The camera by which an operator steers a small robot stands on a plywood shelf, and the drive's buzz and the floor's joints shake that shelf. This part lies between the shelf and the camera bracket's flat foot, which is 40 mm wide and 24 mm deep. Two 3.5 mm screws go through foot and part into the wood, 12 mm either side of the middle and 15 mm behind the foot's front edge. It may raise the camera by 5 mm at most, or the view through the front opening suffers. Ten a year, dry, at room temperature.

A soft layer under the foot takes the edge off the shelf's buzz. It can't isolate the camera fully, because the screws clamp the foot down through it; they should be tightened only until the rubber begins to bulge. EPDM sheet of 3 mm is thick enough to give and stays within the 5 mm allowed.

The outline follows the foot, 40 x 24 mm, so no edge is left unsupported and nothing sticks out into the camera's view. The corners are rounded to 2 mm. Two 4 mm holes clear the screws, so their threads don't wind up the rubber. It is cut flat from sheet by laser, which needs no die for ten pieces.

The part in CadQuery (millimetres):

```python
"""Camera pad."""

import cadquery as cq

CLEAR = {3: 3.4, 3.5: 4, 4: 4.5, 5: 5.5, 6: 6.6, 8: 9, 10: 10.5}
MAT_T = 3
CAMERA_FOOT = (40, 24)
CAMERA_FEET = [(-12, 15), (12, 15)]


pad = (
    cq.Workplane("XY")
    .center(0, CAMERA_FOOT[1] / 2)
    .rect(*CAMERA_FOOT)
    .extrude(MAT_T)
    .edges("|Z")
    .fillet(2)
)
pad = (
    pad.cut(
        cq.Workplane("XY")
        .pushPoints(CAMERA_FEET)
        .circle(CLEAR[3.5] / 2)
        .extrude(MAT_T)
    )
)

result = pad
```
